- Cools and de-ionises the arc gas that leaves one pole of a circuit breaker, before it reaches the line terminals.
- At least 30 cm² must stay open for the gas.
- Datum: middle of the live strap's top face, under the outlet.
- It lies against the inner face of an insulating plate with three openings, each 94.5 x 19 mm, centred at heights 25, 52 and 79. Between them the plate has 8 mm webs, with holes for 3.2 mm rivets at x ±44, heights 38.5 and 65.5.
- The room for it is 102 mm wide and ends at height 92.3, under the edge of the chamber's lid.
- Live screw heads reach up to height 7.6 at x ±36. It may touch no live metal.
- Assume 5 bar of gas, pressing it onto the plate.
- One per pole, three per breaker, 3000 a year. Dry indoor air.

Gas cools on metal it passes closely, so the outlet is split into many narrow slots: 81 of 2 x 19 mm, which leave 81 x 2 x 19 = 3078 mm² open. The slots' walls alone offer 81 x 42 x 1.5 = 5100 mm² of steel.

It is laser-cut from 1.5 mm DC01 and tumbled. Nickel plating keeps rust out of the slots.

The slots stand in three rows behind the plate's openings. The 8 mm strips between the rows rest on the plate's webs and take the four rivets. The bars between slots are 1.5 mm wide. At 5 bar, a bar on free ends sees 0.75 N/mm x 19² / 8 = 34 N mm, or 34 / 0.56 = 60 MPa, well under the steel's yield.

The sheet is 100 x 79 mm. Its lower edge is at height 12.5, which leaves 4.9 mm over the live screw heads.

CAD program (CadQuery, mm):

```python
"""Vent screen. Cools and de-ionises the gas before it reaches the line terminals. It touches no live metal."""

import cadquery as cq

SKIN_T = 1.5
VENT_Y, VENT_ROW_PITCH, VENT_SLOT, VENT_SLOT_PITCH, VENT_SLOTS = 52, 27, (2, 19), 3.5, (27, 3)  # over the strap; 30 cm2 a pole
SCREEN_W, SCREEN_H, SCREEN_RIVETS = 100, 79, [(x, VENT_Y + k * VENT_ROW_PITCH / 2) for x in (-44, 44) for k in (-1, 1)]

result = (
    cq.Workplane("XY", origin=(0, VENT_Y, 0))
    .box(SCREEN_W, SCREEN_H, SKIN_T, centered=(True, True, False))
    .edges("|Z")
    .fillet(2)
    .faces(">Z")
    .workplane(origin=(0, VENT_Y, 0))
    .rarray(VENT_SLOT_PITCH, VENT_ROW_PITCH, *VENT_SLOTS)
    .rect(*VENT_SLOT)
    .cutThruAll()
    .faces(">Z")
    .workplane(origin=(0, 0, 0))
    .pushPoints(SCREEN_RIVETS)
    .hole(3.3)
)
```
